At both ends of a servo motor's stator, the coils must turn round the teeth without touching steel. One design has to serve front and rear, 20,000 a year. The core has twelve teeth 5.8 mm wide, the first at 0 degrees, with slot floors 35.25 mm from the axis, and 2.2 mm holes at a radius of 36.6 mm at 60, 150, 210 and 300 degrees. Slot liners stand 2.8 mm out of it and must be kept from sliding. The coils, of 0.42 mm wire, lie from 23.2 to 35 mm along each tooth, and stand 9 mm above the core at their back. At the rear, 24 knurled solder pins, 1.04 mm thick and 8 mm long, stand 36.5 mm out along each tooth and 2.3 mm to either side, and a circuit board rests 11 mm above the core, with 1.5 mm holes at a radius of 37.5 mm at 15, 135 and 315 degrees. The housing's bore is 78.5 mm in front and 81.5 mm at the rear. The winding may reach 140 °C, at 460 V.

Hot wire under tension and soldered pins call for a stiff plastic that keeps its shape, so the cap is moulded in PPS with 40% glass.

A rounded saddle, 6.3 mm wide, lifts the first turn 3.8 mm off each tooth. A guide inside it keeps wire off the tooth's shoe, and an outer wall 8.5 mm high holds the coil's back, all but the last layer, which lies above it. In that layer the needle must turn back one wire, 0.42 mm, short of the wall, or the end turn can slip over it. The foot fits between the liners, and the wall and saddles lap over them at 2.9 mm, so the liners cannot slide out.

The wall is about 3 mm thick, enough for 1 mm holes that grip the 1.04 mm pins, 3 mm deep. Six pillars carry the board at 11 mm, and three posts, 4.5 mm high with a lead-in, locate it.

Four tapered pegs enter the core. Their pattern mirrors about the 0 degree line, so the same piece fits either end, and each end accepts it only one way round.

The part in CadQuery (millimetres):

```python
"""End cap."""

from math import cos, radians, sin
import cadquery as cq

TEETH = 12
HALF_PITCH = 180 / TEETH
TOOTH_ANGLES = [k * 360 / TEETH for k in range(TEETH)]
SLOT_ANGLES = [angle + HALF_PITCH for angle in TOOTH_ANGLES]
TOOTH_W = 5.8
SLOT_FLOOR = 35.25
FLOOR_R = 2
PEG_CIRCLE = 73.2
PEG_D = 1.9
PEG_ANGLES = (60, 150, 210, 300)
LINER_T = 0.2
LINER_PLAY = 0.05
LINER_OVER = 2.8
LINER_ROOM = LINER_T + LINER_PLAY
CAP_AF, CAP_CORNER_R, CAP_LEDGE, CAP_WALL_H, CAP_H = 76, 12, LINER_OVER + 0.1, 8.5, 11
SADDLE_H, SADDLE_R, GUIDE_AT, GUIDE_H = 3.8, 0.85, 21, 7.5
PILLAR_D, PILLAR_CIRCLE, PILLAR_ANGLES = 2.4, 75, SLOT_ANGLES[::2]
POST_D, POST_H, POST_ANGLES = 1.4, 4.5, (15, 135, 315)  # they enter the board 2 before the terminals do
TERMINAL_HOLE = 1
TERMINAL_DEPTH = 3
TERMINAL_AT = (36.5, 2.3)
COIL_FROM = 23.2
COIL_TO = SLOT_FLOOR - LINER_ROOM


def polar(radius, angle):
    return radius * cos(radians(angle)), radius * sin(radians(angle))


def turned_by(x, y, angle):
    return x * cos(radians(angle)) - y * sin(radians(angle)), x * sin(radians(angle)) + y * cos(radians(angle))


def level(z):
    return cq.Workplane("XY", origin=(0, 0, z))


def drafted(plan, start, end, angle):
    """A prism from z = start to z = end, whose sides lean in by the draft angle."""
    return level(start).placeSketch(plan).extrude(end - start, taper=angle)


PEG_AT = [polar(PEG_CIRCLE / 2, angle) for angle in PEG_ANGLES]


def twelve_sided(apothem, corner):
    """A flat across the foot of each tooth."""
    corners = [polar(apothem / cos(radians(HALF_PITCH)), angle) for angle in SLOT_ANGLES]
    return cq.Sketch().polygon(corners + corners[:1]).vertices().fillet(corner).reset()


SADDLE_W = TOOTH_W + 2 * LINER_ROOM
TERMINAL_PLACES = [turned_by(TERMINAL_AT[0], side * TERMINAL_AT[1], angle) for angle in TOOTH_ANGLES for side in (1, -1)]  # start and finish of each coil
PILLAR_AT = [polar(PILLAR_CIRCLE / 2, angle) for angle in PILLAR_ANGLES]
POST_AT = [polar(PILLAR_CIRCLE / 2, angle) for angle in POST_ANGLES]

rim = twelve_sided(CAP_AF / 2, CAP_CORNER_R)

# the foot stands between the liners' ends; wall and saddles lap over them, and so hold them lengthwise
foot = (
    level(0).placeSketch(rim).extrude(CAP_LEDGE)
    .cut(level(0).placeSketch(twelve_sided(SLOT_FLOOR + 0.05, FLOOR_R)).extrude(CAP_LEDGE))
)
wall = drafted(rim, CAP_LEDGE, CAP_WALL_H, 0.6).cut(
    drafted(twelve_sided(COIL_TO, FLOOR_R), CAP_LEDGE, CAP_WALL_H, -0.6)
)
cap = foot.union(wall)

# saddle under the end turns, and the guide that keeps the first turn off the shoe
rib = cq.Workplane("XY", origin=(GUIDE_AT, 0, 0)).box(
    SLOT_FLOOR + 1 - GUIDE_AT, TOOTH_W - 0.1, CAP_LEDGE, centered=(False, True, False)
)
saddle = (
    cq.Workplane("XY", origin=(GUIDE_AT + 1, 0, CAP_LEDGE))
    .box(SLOT_FLOOR - GUIDE_AT, SADDLE_W, SADDLE_H - CAP_LEDGE, centered=(False, True, False))
    .edges("|X and >Z")
    .fillet(SADDLE_R)
)
guide = cq.Sketch().push([((GUIDE_AT + COIL_FROM) / 2, 0)]).rect(COIL_FROM - GUIDE_AT, SADDLE_W).reset()
tooth = rib.union(saddle).union(drafted(guide, CAP_LEDGE, GUIDE_H, 0.8))
for angle in TOOTH_ANGLES:
    cap = cap.union(tooth.rotate((0, 0, 0), (0, 0, 1), angle))

# pegs into the stack
peg = cq.Solid.makeCone(PEG_D / 2 - 0.1, PEG_D / 2, 3)
cap = cap.union(level(-3).pushPoints(PEG_AT).eachpoint(peg, True))

# pillars under the board
pillar = cq.Solid.makeCone(PILLAR_D / 2, PILLAR_D / 2 - 0.05, CAP_H - CAP_WALL_H)
cap = cap.union(level(CAP_WALL_H).pushPoints(PILLAR_AT).eachpoint(pillar, True))

# posts through it, with a lead-in
post = (
    cq.Workplane("XZ")
    .polyline([(0, 0), (POST_D / 2, 0), (POST_D / 2 - 0.03, POST_H - 1), (POST_D / 2 - 0.3, POST_H), (0, POST_H)])
    .close()
    .revolve(360, (0, 0, 0), (0, 1, 0))
)
cap = cap.union(level(CAP_H).pushPoints(POST_AT).eachpoint(post.val(), True))

cap = cap.cut(level(CAP_WALL_H).pushPoints(TERMINAL_PLACES).circle(TERMINAL_HOLE / 2).extrude(-TERMINAL_DEPTH))

result = cap
```
